Catches the dirt in a robot vacuum; lifted out from above, emptied and rinsed.
- Datum: floor under the robot's centre; x forward, y left, z up.
- Well: x −51.8 to 24.8, y ±79. Supports at z 17.6. Keys on the right reach y −71 at x −38 and 12.
- Air enters from below at (9, 0), 10 x 50 mm, through foam. A 0.5 mm flap must close this inlet.
- Air leaves through a duct at x −51.9, y ±27, z 22 to 32; 4 mm foam between.
- Filter inside the rear wall: 34.3 high, 90 wide, 12 deep, with 3 mm side wedges at 3°; its 3 mm foam needs a 2.1 mm gap.
- Cover 2.4 mm thick on top at z 58, hinged on 2 mm pins at y 76.4, z 60.4; slotted at the right edge, to be freed by one thumb. Its finger scoop, 26 x 38 mm about (3, 0), dips to z 49.4.
- An infrared sensor looks in from the front.
- The robot's lid shuts over bin and cover; its underside is at z 65.
- Aim 350 ml, 150 g.
- 100,000 a year.

The sensor and the owner both have to see in, so the bin is moulded in clear ABS, with 2.4 mm walls and 1 degree of draft. Its body runs from y −71 to 76.4; turned round, its longer side would hit the keys.

A chimney rises 15 mm above the bin's floor, so dust lies beside the inlet and not on it. It widens slightly upward, which lets lumps through. Two posts behind it hold the flap. The outlet, 54 x 8.6 mm, sits low in the rear wall behind the filter, and lips on both sides press the filter's wedges back onto their foam.

The cover's catch is a moulded arm 16 mm wide at the rim and 1.7 mm thick. Pressed 1.5 mm over 24.4 mm of length, it strains 1.5 x 1.7 x 1.5 / 24.4² = 0.6 %, safe for daily use.

Inlet, filter and the cover's finger scoop take about 60 of 360 ml, so 300 ml remain: short of the aim. The well leaves no width to gain, so the bin's rim, its cover and the robot's lid must all rise by 6 mm, which adds 6.9 x 14.2 x 0.6 = 59 ml. That makes the robot taller, so it must be settled with the robot's designer before the mould is cut.

The model, in CadQuery:

```python
"""Dust bin."""

import math
import cadquery as cq

BASE = 3  # thickness of the robot's lid
THIN = 1.8  # wall of the small mouldings
DRAFT = 1
DEEP_DRAFT = 0.6  # on bosses, ribs and wells
SHUT_DRAFT = 3  # where one half of a mould shuts on the other
ROOT_R, RIB_ROOT_R = 0.8, 0.5  # at the feet of walls and posts, and of ribs; the corner of a shell has half its wall
PLAY = 0.2
SMALL = 2.2  # thread-forming screws
PILOT = {SMALL: 1.75}
BOSS = {SMALL: 4.6}
SIDES = (1, -1)  # left, right
DECK_Z = 68
LID_Z = DECK_Z - BASE
LOW_BOSS_Z = 17.6
MOUTH_X = 9
THROAT = (10, 50)
PIN_D = 2
BIN_X, BIN_Y, BIN_TOP, BIN_WALL = (-49.7, 24.4), (-71, 76.4), 58, 2.4
BIN_Z, BIN_MID = LOW_BOSS_Z, sum(BIN_X) / 2
COVER_TOP = BIN_TOP + BIN_WALL
KNUCKLE_X, KNUCKLE_D, KNUCKLE_W = 22, 4.4, 4  # of the hinge of the cover, from the middle of the bin
CHIMNEY_TOP, FLAP_T, FLAP_PEG, FLAP_PEG_D = 35, 0.5, (-1.6, 16), 3.6
OUTLET_Y, OUTLET_Z, SEAL_W = 27, (23.4, 32), 4
FILTER_SIZE = (34.3, 90, 12)
FILTER_GAP = 2.1
FILTER_FLANGE, FILTER_WEDGE = (3, 2.9), 3  # width and mean thickness of the wedges on its sides, and their angle
CATCH_Z = 36
CATCH_W = 16
CATCH_T = 1.7
CATCH_GAP = 3
CATCH_BARB = 0.9


def lean(height, draft=DRAFT):
    return height * math.tan(math.radians(draft))


def oblong(x0, x1, y0, y1, r=0):
    outline = cq.Sketch().polygon([(x0, y0), (x1, y0), (x1, y1), (x0, y1), (x0, y0)])
    return outline.vertices().fillet(r) if r else outline


def centred(length, width, r=0, at=(0, 0)):
    return oblong(at[0] - length / 2, at[0] + length / 2, at[1] - width / 2, at[1] + width / 2, r)


def disc(d):
    return cq.Sketch().circle(d / 2)


def drafted(outline, z0, z1, draft=DRAFT):
    """The outline at z0, narrowing toward z1."""
    body = cq.Workplane("XY").placeSketch(outline).extrude(abs(z1 - z0), taper=draft)
    if z1 < z0:
        body = body.mirror("XY")
    return body.translate((0, 0, z0))


def rounded(outline, z0, z1, r, draft=DRAFT):
    """The same, with a radius round its lower end at z1."""
    return drafted(outline, z0, z1, draft).faces("<Z").edges().fillet(r)


def rooted(outline, z0, z1, r=ROOT_R, draft=DEEP_DRAFT):
    """A body that stands on a face at z0, with a radius round its foot."""
    body = drafted(outline, z0, z1, draft)
    box = body.val().BoundingBox()
    floor = (
        cq.Workplane("XY", origin=(box.center.x, box.center.y, z0))
        .rect(box.xlen + 6, box.ylen + 6)
        .extrude(-1)
    )
    foot = cq.selectors.BoxSelector(
        (box.xmin - 1, box.ymin - 1, z0 - 0.1), (box.xmax + 1, box.ymax + 1, z0 + 0.1), boundingbox=True
    )
    return floor.union(body).edges(foot).fillet(r).cut(floor)


def bin_outline(grow=0):
    return oblong(BIN_X[0] - grow, BIN_X[1] + grow, BIN_Y[0] - grow, BIN_Y[1] + grow, max(5.5 + grow, 1))


CATCH_Y = BIN_Y[0] - CATCH_GAP  # the inner face of the arm
CATCH_HEAD_Z = (COVER_TOP + 0.1, LID_Z - 0.7)
LUG_X = KNUCKLE_X + KNUCKLE_W + PLAY / 2

floor, (height, width, _) = BIN_Z + BIN_WALL, FILTER_SIZE
back, (z0, z1) = CATCH_Y - CATCH_T, CATCH_HEAD_Z

# The arm, its root and the gap behind it, up to the rim.
catch_block = drafted(
    oblong(BIN_MID - CATCH_W, BIN_MID + CATCH_W, back, BIN_Y[0] + 1.5), BIN_TOP, CATCH_Z - 2.5, DEEP_DRAFT
).intersect(drafted(centred(CATCH_W, 2 * CATCH_W, 0, (BIN_MID, CATCH_Y)), BIN_TOP, CATCH_Z - 3, SHUT_DRAFT))

gap = (
    drafted(oblong(BIN_MID - CATCH_W, BIN_MID + CATCH_W, CATCH_Y, BIN_Y[0]), BIN_TOP, CATCH_Z, DEEP_DRAFT)
    .edges("|X")
    .edges("<Z")
    .fillet(1)
)

# a thumb presses it inward to free the cover
catch_prism = drafted(
    oblong(BIN_MID - CATCH_W / 2, BIN_MID + CATCH_W / 2, CATCH_Y - 6, CATCH_Y), BIN_TOP, LID_Z, SHUT_DRAFT
)
head = (
    cq.Workplane("YZ", origin=(BIN_MID, 0, 0))
    .polyline(
        [
            (CATCH_Y + 1, BIN_TOP),
            (CATCH_Y + 1, z1),
            (CATCH_Y - 1.1, z1),
            (back - CATCH_BARB, z0 + 0.5),
            (back - CATCH_BARB, z0),
            (back - 0.03, z0),
            (back, BIN_TOP),
        ]
    )
    .close()
    .extrude(CATCH_W, both=True)
    .intersect(catch_prism)
)

body = (
    rounded(bin_outline(), BIN_TOP, BIN_Z, OUTLET_Z[0] - SEAL_W - BIN_Z)  # its lower edge is round up to the outlet's seal
    .union(catch_block)
    .union(head)
    .cut(gap)
    .cut(rounded(bin_outline(-BIN_WALL), BIN_TOP, floor, BIN_WALL / 2))
    .cut(drafted(bin_outline(0.6 - BIN_WALL), BIN_TOP, BIN_TOP - 0.7, 45))  # leads the cover's seal in
)

for side in SIDES:
    lug = (
        cq.Workplane("YZ", origin=(BIN_MID + side * LUG_X - (KNUCKLE_W - PLAY) / 2, BIN_Y[1], COVER_TOP))
        .moveTo(-KNUCKLE_D / 2, BIN_TOP - COVER_TOP)
        .lineTo(KNUCKLE_D / 2, BIN_TOP - COVER_TOP)
        .lineTo(KNUCKLE_D / 2, 0)
        .threePointArc((0, KNUCKLE_D / 2), (-KNUCKLE_D / 2, 0))
        .close()
        .moveTo(0, 0)
        .circle((PIN_D + 0.15) / 2)
        .extrude(KNUCKLE_W - PLAY)
    )
    body = body.union(lug)

chimney = centred(THROAT[0] + 2 * THIN + 0.6, THROAT[1] + 2 * THIN + 0.6, 3, (MOUTH_X, 0))
throat = centred(THROAT[0] + 0.4, THROAT[1] + 0.4, 2, (MOUTH_X, 0))
body = body.union(rooted(chimney, floor, CHIMNEY_TOP, ROOT_R, DRAFT)).cut(
    drafted(throat, CHIMNEY_TOP, BIN_Z - 1, DEEP_DRAFT)
)

# the flap's two screws seat on the collars of these posts
peg_d = BOSS[SMALL] + 0.4 + 2 * lean(CHIMNEY_TOP - floor, DEEP_DRAFT)
peg = (
    rooted(disc(peg_d), floor, CHIMNEY_TOP, RIB_ROOT_R)
    .union(drafted(centred(3, 1.6, 0, (2.8, 0)), floor, CHIMNEY_TOP - 0.5, DEEP_DRAFT))
    .union(cq.Workplane("XY", origin=(0, 0, CHIMNEY_TOP)).circle(FLAP_PEG_D / 2).extrude(FLAP_T))
    .cut(drafted(disc(PILOT[SMALL]), CHIMNEY_TOP + FLAP_T, floor + 1, DEEP_DRAFT))
)
for side in SIDES:
    body = body.union(peg.translate((FLAP_PEG[0], side * FLAP_PEG[1], 0)))

# On a face that leans with the bin's rear wall: z points forward, x down.
rear_face = cq.Plane(origin=(BIN_X[0] + BIN_WALL, 0, BIN_TOP), xDir=(lean(1), 0, -1), normal=(1, 0, lean(1)))
before_wedges = (
    cq.Workplane(rear_face)
    .transformed(
        rotate=(0, FILTER_WEDGE, 0),
        offset=(BIN_TOP - floor - height / 2, 0, FILTER_GAP + FILTER_FLANGE[1]),
    )
    .rect(200, 200)
    .extrude(20)
)
x0, x1, y0, y1 = BIN_X[0] + 1, BIN_X[0] + BIN_WALL + 8.4, width / 2 + 0.1, width / 2 + FILTER_FLANGE[0] + 0.1
for side in SIDES:  # the filter's wedges slide down behind these lips, which press it on its seal
    wall = drafted(
        oblong(x0, x1, *sorted((side * y1, side * (y1 + 2.2)))), floor, floor + height - 0.5, DEEP_DRAFT
    )
    lip = drafted(
        oblong(x0, x1, *sorted((side * y0, side * (y1 + 2.2)))), floor, floor + height - 0.5, DEEP_DRAFT
    )
    body = body.union(wall).union(lip.intersect(before_wedges))

bin_outlet = (
    cq.Workplane("YZ", origin=(BIN_X[0] + 4, 0, sum(OUTLET_Z) / 2))
    .rect(2 * OUTLET_Y, OUTLET_Z[1] - OUTLET_Z[0])
    .extrude(-60)
    .edges("|X")
    .fillet(2)
)
body = body.cut(bin_outlet)

result = body
```
